Two upright sockets in a hitch head hold the legs of spring bars. The bars try to lever the sockets' lower ends backward, away from the channel that carries the head. This plate holds them.

- Sockets: 50 mm outside diameter, at x = −73, y = ±54 from the head's pivot bolt (x toward the vehicle). Their mouths are level with the plate's underside.
- Channel: rear face at x = −53, 70.8 mm wide, outer corners of 22 mm radius. It passes through the plate.
- Pull: 29 kN backward at each socket.
- The ball's nut is above, at x = −112, y = 0. A wrench socket 66 mm across must reach it from below.
- A spring leaf on the back of each socket reaches down to 14 mm above the mouth.
- Welded in place, used outdoors, 10,000 a year.

The load is a pull in the plate's own plane, so the shape is two rings joined by a bridge, laser-cut from 12 mm S355. That thickness ends 2 mm below the spring leaves. A weld bead needs more, so the one round each socket stops short of the leaf.

Each ring has a 44 mm outer radius round a 50.4 mm hole, which leaves 18.8 mm of plate. Through both sides of a full ring the direct stress is 29,000 / (2 × 18.8 × 12) = 64 MPa. The narrowest place, 7.4 mm between a hole and the wrench's room, sees 14,500 / (7.4 × 12) = 163 MPa.

A bite of 34 mm radius round the ball's axis lets the wrench through. It still leaves 25 mm of bridge behind the channel, and 12 mm blends ease its ends into the rings. The channel's notch has 0.6 mm to spare at each side; the socket holes have 0.2 mm all round, so the drawn tubes slide in before welding.

The pulls also bend the bridge, for they act at y = ±54 and the middles of the channel's 10 mm side walls are at y = ±30.4: 29,000 × 23.6 = 684,000 N·mm. Alone, the 25 × 12 mm bridge would see 684,000 / (12 × 25² / 6) = 547 MPa, over the 355 MPa at which S355 yields. Welded to the channel's 10 mm rear wall, it shares the bending with it. With 40 mm of that wall's height counted, the joint section has a second moment of area of 71,500 mm⁴ and its neutral axis 22.5 mm from the bite, whose edge sees 684,000 × 22.5 / 71,500 = 215 MPa. So the weld to the channel must run along the whole rear face and round both corners, on top and underneath.

The part in FreeCAD (millimetres):

```python
"""Lower plate."""

import FreeCAD as App
import Part
from FreeCAD import Vector

PLATE = 10
HEAD_PLATE = 12
SHANK = 50
CHANNEL_GAP, CHANNEL_R = SHANK + 0.8, 12
CHANNEL_BACK = -53
CHANNEL_FRONT = 41
CHEEK = CHANNEL_GAP / 2 + PLATE
WELD_GAP, NOTCH_GAP = 0.2, 0.6  # round the drawn tubes; beside the pressed channel
RING_R, WRENCH_R, RING_BLEND = 44, 34, 12
BALL_X = -112
SOCKET_X = -73
SOCKET_Y = 54
SOCKET_D = 50


def mirrored(half):
    """Points on both sides of y = 0, in order, from those on the +y side."""
    return [*((x, -y) for x, y in half), *reversed(half)]


def upright_edges(shape):
    """The edges that run through the thickness of a plate."""
    return [e for e in shape.Edges if e.BoundBox.ZLength > HEAD_PLATE / 2]


def channel_notch():
    """What the channel takes out of the plates that are welded round it."""
    block = Part.makeBox(
        2 * (CHANNEL_FRONT - CHANNEL_BACK),
        2 * (CHEEK + NOTCH_GAP),
        HEAD_PLATE,
        Vector(CHANNEL_BACK, -(CHEEK + NOTCH_GAP), 0),
    )
    return block.makeFillet(CHANNEL_R + PLATE, upright_edges(block))


notch, centres = channel_notch(), mirrored([(SOCKET_X, SOCKET_Y)])
web = Part.makeBox(RING_R, 2 * SOCKET_Y, HEAD_PLATE, Vector(SOCKET_X - RING_R / 2, -SOCKET_Y, 0))
wrench = Part.makeCylinder(WRENCH_R, HEAD_PLATE, Vector(BALL_X, 0, 0))
rings = [Part.makeCylinder(RING_R, HEAD_PLATE, Vector(x, y, 0)) for x, y in centres]
sockets = [
    Part.makeCylinder(SOCKET_D / 2 + WELD_GAP, HEAD_PLATE, Vector(x, y, 0)) for x, y in centres
]

plate = web.multiFuse(rings).removeSplitter()
plate = plate.cut(wrench).removeSplitter()  # lets a socket wrench up to the ball's nut

# blend the two tips where the wrench clearance meets the rings
uprights = upright_edges(plate)
tip_x = min(e.CenterOfMass.x for e in uprights)
tips = [e for e in uprights if e.CenterOfMass.x < tip_x + 0.01]
plate = plate.makeFillet(RING_BLEND, tips)

plate = plate.cut(notch)
for socket in sockets:
    plate = plate.cut(socket)

result = plate.removeSplitter()
Part.show(result)
```
